Water must not run along the cable into an outdoor plug (IP44, −25 to +40 °C). This part closes the gap between housing and sheath. Positions in mm, rearward from the floor of its pocket.
- Pocket in the housing: 28 across, 2.1 deep, with a 22 hole in its floor.
- A clamping ring closes the pocket from behind. Six fingers run back from it, their inner faces 12.6 from the axis at the ring and 12 at 31.6, where jaws begin.
- As the gland is tightened, the fingers swing inward by up to 11.7° about the ring and press on whatever lies inside them.
- Cable: round sheath, 8 to 16 across, pushed through from the rear by hand.
- The part must stay in place when the cable is pulled out.
- 500,000 a year are needed.

Two leaks need closing: round the pocket and round the sheath. A soft TPE moulding does both.

The flange is 28.8 mm across in a 28 mm pocket and 2.5 mm thick in 2.1 mm of depth. The clamping ring therefore squeezes it by 0.4 mm and also holds the part when the cable is drawn out.

A sleeve with a 1.6 mm wall runs back inside the fingers and ends at 30.5 mm, short of the jaws. Its last 5 mm is a thicker cuff with an 18 mm bore. Inside the cuff a lip has a 12 mm hole with a tapered lead-in from the rear. A 16 mm sheath stretches the lip by a third. On an 8 mm sheath the lip is loose until the fingers press the cuff inward; how well it seals between the fingers needs a test.

The mould parts at the flange's rear edge, away from the sealing faces, and the soft cuff strips off its core.

The model, in OpenSCAD:

```openscad
// Cable seal. The axis is x: the flange's front face, on the pocket's floor, is at x = 0, and rearward is -x.

$fn = 96;

POCKET_R = 14;
SEAL_T = 2.5;
SEAL_SQUEEZE = 0.4;
SEAL_L = 30.5;
SEAL_R = 12.3;
SEAL_WALL = 1.6;
CUFF_L = 5;
CUFF_R = 11.8;
CUFF_IN_R = 9;
SEAL_LIP_AT = 27;
SEAL_HOLE_D = 12;  // the lip stretches over thick cables; the fingers close it on thin ones

function uv(corner) = [corner[0], corner[1]];
function unit(v) = v / norm(v);

// The points of an arc of radius r that rounds corner b between a and c.
function fillet(a, b, c, r, steps = 12) =
    let (
        p = unit(a - b),
        q = unit(c - b),
        half = acos(p * q) / 2,
        centre = b + unit(p + q) * r / sin(half),
        from = b + p * r / tan(half) - centre,
        to = b + q * r / tan(half) - centre,
        sweep = 180 - 2 * half
    )
    [for (i = [0 : steps])
        centre + (from * sin(sweep * (1 - i / steps)) + to * sin(sweep * i / steps)) / sin(sweep)];

// A closed profile through corners [u, v] or [u, v, radius].
module outline(corners) {
    n = len(corners);
    polygon([
        for (i = [0 : n - 1])
            let (
                corner = corners[i],
                before = uv(corners[(i + n - 1) % n]),
                after = uv(corners[(i + 1) % n])
            )
            each len(corner) > 2 ? fillet(before, uv(corner), after, corner[2]) : [corner]
    ]);
}

// Turns a profile of [x, radius] about the x axis.
module revolve_x() {
    rotate([0, 90, 0])
        rotate_extrude()
            mirror([1, -1, 0])
                children();
}

// A flange, tight in its pocket, and a sleeve inside the fingers, which press its cuff and lip on the sheath.
module cable_seal() {
    rim = POCKET_R + SEAL_SQUEEZE;
    hole = SEAL_HOLE_D / 2;
    cuff = CUFF_L - SEAL_L;
    revolve_x()
        outline([
            // flange and sleeve
            [0, SEAL_R - SEAL_WALL],
            [0, rim],
            [-SEAL_T, rim],
            [-SEAL_T, SEAL_R],
            [-SEAL_L, CUFF_R, 0.5],
            // lead-in and lip
            [-SEAL_L, CUFF_IN_R + 0.8],
            [-SEAL_LIP_AT - 0.7, hole],
            [-SEAL_LIP_AT, hole],
            [-SEAL_LIP_AT - 1.3, CUFF_IN_R, 0.3],
            [cuff, CUFF_IN_R + 0.1],
            [cuff + 2.5, CUFF_R - SEAL_WALL + 0.1]
        ]);
}

cable_seal();
```
